At the rear foot of a hose reel's frame, a cross member ties two folded side panels together. Their outer faces are 320 mm apart; the sheet is 2.66 mm thick with a 2.7 mm inside bend radius. Each panel turns a 28 mm flange inward, and the member lies against the flanges' inner faces. Each flange has two 7 mm holes, 17 mm from the panel's outer face and 18 and 44 mm above the floor. With the spool latched, the spring twists the panels against each other with 24 N m. Over the frame's length of 628 mm that is 38 N up or down between the member's ends, if the feet aren't bolted down yet. The reel stands in the rain, and 1,500 are built a year.

A flat strip would hold the distance but bend easily out of its plane, so I fold a channel from 2.66 mm mild steel, 58 mm high with 20 mm legs. It is laser cut, bent and powder coated.

The back lies flat on the flanges and the legs point into the frame. Centred on the holes, 31 mm up, it clears the floor by 2 mm. Its length is 308.3 mm: the 320 mm width less both panels' bends at 5.36 mm each, and 1 mm of play. It therefore never rides on a bend radius.

Two holes at each end, 26 mm apart, make the joint stiff against twisting. The 38 N gives 38 x 143 mm = 5.4 N m at each end, or about 210 N on each bolt, which M6 carries easily.

CAD program (CadQuery, mm):

```python
"""Bottom support. The origin is the middle of its back's outer face, 31 mm above the floor; z points up."""

import cadquery as cq

WIDTH = 320  # over the panels
SHEET, BEND_R = 2.66, 2.7
BEND_OUT = SHEET + BEND_R
BOTTOM_BOLT_PITCH = 26
BOTTOM_H, BOTTOM_LEG = 58, 20  # channel inside the flanges
BOLT_Y = WIDTH / 2 - 17
FRAME_HOLE = 7


def channel(height, leg, length):
    """Its back lies on x = 0, and its legs point to -x."""
    outside = (
        cq.Workplane("XY")
        .box(leg, length, height)
        .edges("|Y and >X")
        .fillet(BEND_OUT)
        .translate((-leg / 2, 0, 0))
    )
    inside = (
        cq.Workplane("XY")
        .box(leg - SHEET, length, height - 2 * SHEET)
        .edges("|Y and >X")
        .fillet(BEND_R)
        .translate((-(leg + SHEET) / 2, 0, 0))
    )
    return outside.cut(inside)


BOTTOM_L = WIDTH - 2 * BEND_OUT - 1

support = (
    channel(BOTTOM_H, BOTTOM_LEG, BOTTOM_L)
    .faces(">X")
    .workplane(origin=(0, 0, 0))
    .rarray(2 * BOLT_Y, BOTTOM_BOLT_PITCH, 2, 2)
    .hole(FRAME_HOLE)
)

result = support
```
